Store 16 litres of disinfectant above a robot's mist well, show the level through a window, and lead the fog to a mast. Datum: the mast's axis and the ribs that the tank stands on; x across, y rearward, mm. Air, 67 m³/h, enters from below at (−97.5, 0), from a pipe 70 across that stands 6 proud, and must cross the well to the axis. There a 64 spigot dips 12 into the top, inside a foam ring that seals on it 186 up. A second foam ring, 292 x 196 outside, 7 wide and centred at (−10, 0), seals on the floor round pipe and well. A float valve (M12) passes the floor at (80, 42), a 24 vent pipe at (50, −58). A grommet for a 62 filler neck sits at (90, 48), the plug's seat 208 up. Pillars 11.5 thick pass at (±152, ±114). Switch contacts, 30 x 38, hang at (−80, 82), down to 155, their lead at (−80, 132), where it leaves a collar 16 across that stands 6 proud. A rim and a cover leave 343 x 315. 1,000 a year.

The tank must be closed, let light through and have a passage right through its middle. Rotational moulding in HDPE gives that in one hollow piece without a weld; an injection-moulded tank would need two halves and a long joint that could leak. The walls are 3 mm.

The body is 342 x 312 x 186 mm. Inside, 336 x 306 x 180 mm makes 18.5 litres, and passages, recesses and draft take about 2.5, so it holds about 16 brim-full.

A tunnel in the floor, 104 x 24 mm, carries the air from the pipe to the axis at 7.5 m/s. A chimney rises from it, 76 mm wide at the foot and 65 at the top, where the spigot enters; it also ties floor and roof together.

Flutes 18 mm wide clear the pillars, one of 24 mm the lead, and a bay 45 mm deep the contacts. The lowest 15 mm taper by 12°, to find the rim when the tank is lowered. The neck, 62 mm outside, is cut open to 46 mm after moulding, as are both holes in the floor.

CAD program (FreeCAD, mm):

```python
"""Tank. Translucent, so that the level shows in the window. Its neck slides in the cover's grommet, so its height may stray by 2. Heights count from the ground under the robot: the ribs that the tank stands on are at z = 597"""

import math
import FreeCAD as App
import Part
from FreeCAD import Vector

SIDES = (1, -1)
WALL = 3  # of the tank
GAP = 0.5  # that the neck narrows by, a side, toward its top
DRAFT = 1


def both(*points):
    """Each point and its twin on the other side."""
    return [(side * x, y) for x, y in points for side in SIDES]


BULKHEAD_HOLE = 12.3
STOP_AT = (-80, 82)
STOP_ROOM = (56, 45)
STOP_FLUTE = 24
STOP_LEAD = (STOP_AT[0], 132)
TIES = both((152, -114), (152, 114))
TIE_ROOM = 18
BREATHER_D = 24
VALVE_AT, BREATHER_AT = (80, 42), (50, -58)  # both hang 10 clear of the well, where the tank's play and stray come to 6.5
TANK_Z0, TANK_Z1, TANK_HALF, TANK_DEEP, TANK_R, TANK_EDGE, FLUTE_LIP, TANK_PARTING = 597, 783, 171, 156, 20, 7, 12, 612  # 16 litres
TANK_LEAD = 12  # degrees: its foot leads into the basin's rim, with over 3 a side for a stray of 1.9
CHIMNEY_FOOT = 76
CHIMNEY_TOP = 65
NECK_D = 62
NECK_BORE = 46
NECK_TOP = 805
NECK_AT = (90, 48)
AIRWAY_W, AIRWAY_H, AIRWAY_X = 104, 24, -88  # a tunnel in the tank's floor, from over the fan to the chimney


def outline(z, bends):
    """A closed wire at height z: arcs (x, y, radius, start angle, end angle) joined by straight lines."""
    arcs = []
    for x, y, r, start, end in bends:
        angles = [math.radians(a) for a in (start, (start + end) / 2, end)]
        arcs.append([Vector(x + r * math.cos(a), y + r * math.sin(a), z) for a in angles])
    edges = []
    for i, arc in enumerate(arcs):
        edges.append(Part.Arc(*arc).toShape())
        edges.append(Part.LineSegment(arc[2], arcs[(i + 1) % len(arcs)][0]).toShape())
    return Part.Wire(edges)


def by_height(shape):
    """The faces, from the lowest to the highest."""
    return sorted(shape.Faces, key=lambda f: f.CenterOfMass.z)


def circles(shape):
    """The edges that are circles or arcs."""
    return [e for e in shape.Edges if isinstance(e.Curve, Part.Circle)]


def airway(inset=0):
    """The tunnel that leads the fan's air over the well, and the chimney that the fog rises through."""
    roof = TANK_Z0 + AIRWAY_H

    def slot(z, r):
        return outline(z, [(0, 0, r, -90, 90), (AIRWAY_X, 0, r, 90, 270)])

    height = AIRWAY_H + inset
    r = AIRWAY_W / 2 + inset
    top_r = r - height * math.tan(math.radians(3 * DRAFT))
    way = Part.makeLoft([slot(TANK_Z0, r), slot(TANK_Z0 + height, top_r)], True, True)
    way = way.makeFillet(WALL + inset, by_height(way)[-1].Edges)
    chimney = Part.makeCone(CHIMNEY_FOOT / 2 + inset, CHIMNEY_TOP / 2 + inset, TANK_Z1 - roof, Vector(0, 0, roof))
    return way.fuse(chimney)


def stop_room(inset=0):
    """A bay in the tank's top, open to the rear, for the stop button's contacts."""
    x, y = STOP_AT

    def slot(z, r):
        return outline(z, [(x, y, r, 180, 360), (x, y + TANK_DEEP, r, 0, 180)])

    height = STOP_ROOM[1] + inset
    r = STOP_ROOM[0] / 2 + inset
    top_r = r + height * math.tan(math.radians(2 * DRAFT))
    bay = Part.makeLoft([slot(TANK_Z1 - height, r), slot(TANK_Z1, top_r)], True, True)
    return bay.makeFillet(WALL + inset, by_height(bay)[0].Edges)


def flute(at, room, side, out, inset):
    """The bends of a flute that opens toward the angle out, through the side at that distance, with a round lip on either hand."""
    x, y = at
    ux, uy = math.cos(math.radians(out)), math.sin(math.radians(out))
    reach = side - FLUTE_LIP - (x * ux + y * uy)
    apart = room / 2 + FLUTE_LIP
    lip = FLUTE_LIP - inset
    return [
        (x + reach * ux + apart * uy, y + reach * uy - apart * ux, lip, out, out + 90),
        (x, y, room / 2 + inset, out - 90, out - 270),
        (x + reach * ux - apart * uy, y + reach * uy + apart * ux, lip, out - 90, out),
    ]


def tank_section(z, inset):
    """The tank's outline at height z, with its flutes, drawn in by inset."""
    x, y, r = TANK_HALF - TANK_R, TANK_DEEP - TANK_R, TANK_R - inset
    bends = [(x, -y, r, -90, 0)]
    bends += flute(TIES[0], TIE_ROOM, TANK_HALF, 0, inset)
    bends += flute(TIES[2], TIE_ROOM, TANK_HALF, 0, inset)
    bends += [(x, y, r, 0, 90)]
    bends += flute(STOP_LEAD, STOP_FLUTE, TANK_DEEP, 90, inset)
    bends += [(-x, y, r, 90, 180)]
    bends += flute(TIES[3], TIE_ROOM, TANK_HALF, 180, inset)
    bends += flute(TIES[1], TIE_ROOM, TANK_HALF, 180, inset)
    bends += [(-x, -y, r, 180, 270)]
    return outline(z, bends)


def tank_body(inset=0):
    """The tank with its fill neck and airway, a flute for each pillar and one for the stop button's lead."""
    z0, z1 = TANK_Z0 + inset, TANK_Z1 - inset
    foot = tank_section(z0, inset + (TANK_PARTING - z0) * math.tan(math.radians(TANK_LEAD)))
    widest = tank_section(TANK_PARTING, inset)
    top = tank_section(z1, inset + (z1 - TANK_PARTING) * math.tan(math.radians(1.2 * DRAFT)))
    body = Part.makeLoft([foot, widest, top], True, True)

    # the bay, with its mouth in the rear wall and over the flute rounded
    body = body.cut(stop_room(inset))
    bay_floor = TANK_Z1 - STOP_ROOM[1] - inset
    mouth = [
        e for e in body.Edges
        if bay_floor - 1 < e.CenterOfMass.z < z1 - 1
        and e.CenterOfMass.y > (STOP_AT[1] + TANK_DEEP) / 2
        and abs(e.CenterOfMass.x - STOP_AT[0]) < STOP_ROOM[0] / 2 + 2 * WALL
    ]
    body = body.makeFillet(3 * WALL - inset, mouth)
    ends = by_height(body)
    body = body.makeFillet(TANK_EDGE - inset, ends[0].Edges + ends[-1].Edges)

    body = body.cut(airway(inset))
    inner_wire = min(by_height(body)[0].Wires, key=lambda w: w.Length)
    body = body.makeFillet(2 * WALL - inset, inner_wire.Edges)

    neck_foot = Vector(NECK_AT[0], NECK_AT[1], z1)
    body = body.fuse(Part.makeCone(NECK_D / 2 - inset, NECK_D / 2 - inset - GAP, NECK_TOP - TANK_Z1, neck_foot))
    body = body.makeFillet(WALL + GAP - inset, by_height(body)[-1].Edges)
    body = body.makeFillet(WALL + inset, [e for e in circles(body) if (e.Curve.Center - neck_foot).Length < 0.01])
    rounds = [e for e in circles(body) if e.isClosed() and math.hypot(e.Curve.Center.x, e.Curve.Center.y) < 1]
    return body.makeFillet(2 * WALL - inset, rounds)


tank = tank_body().cut(tank_body(WALL))
for (x, y), z, d in (
    (VALVE_AT, TANK_Z0, BULKHEAD_HOLE),
    (BREATHER_AT, TANK_Z0, BREATHER_D),
    (NECK_AT, NECK_TOP, NECK_BORE),
):
    tank = tank.cut(Part.makeCylinder(d / 2, 3 * WALL, Vector(x, y, z - 1.5 * WALL)))

result = tank
Part.show(result)
```
